Four thin leads come up through the middle of a turntable and run outward in a slot in its table. A conveyor belt returns just above them. Keep the two apart.

Take the turning axis and the table's top face as datum. The table is 6 thick, with a central hole of 58 and a slot 176 × 14 along x. Screw heads in the hole stay 1 below the top face. The leads are 3 and 5 mm thick and must come out at both ends of the slot.

The belt's underside is 6 above the table. The conveyor's side plates stand on the table at x 42 to 50 on both sides. Each has a notch 68 wide and 2 high over the slot. Four M5 screws at x ±60, y ±16 clamp the table to the wheel below.

The cover goes in after the conveyor is built. Forty a year.

Only 2 mm is free under the side plates, so this is a flat plate, 1.2 thick. It keeps 0.8 below the notch and 4.8 below the belt. At 66 wide it has 1 mm at each side of the notch, and it slides in from the side once the conveyor stands on its table.

Its length of 138 covers the 58 hole and most of the slot. The last 19 at each end stay open for the leads to come out.

The four screws that clamp the table also hold the cover, through 5.5 holes at ±60 and ±16, so it needs no fixings of its own. The holes lie outside the side plates, where a key reaches them.

I cut it by laser from stainless 304 and tumble it, since sharp edges would lie against moving leads. Bare stainless needs no paint that could chip into the slot.

CAD program (build123d, mm):

```python
"""Lead cover."""

from build123d import *

THIN_T = 1.2
TABLE_FIXINGS = [(x, y) for x in (-60, 60) for y in (-16, 16)]
LEAD_COVER = (138, 66, THIN_T)
CLEAR = {4: 4.5, 5: 5.5, 6: 6.6, 8: 9, 10: 11}


def panel(height, width, thickness, holes, hole_d):
    with BuildPart() as p:
        with BuildSketch():
            RectangleRounded(height, width, 3)
            with Locations(holes):
                Circle(hole_d / 2, mode=Mode.SUBTRACT)
        extrude(amount=thickness)
    return p.part


result = panel(*LEAD_COVER, TABLE_FIXINGS, CLEAR[5])
```
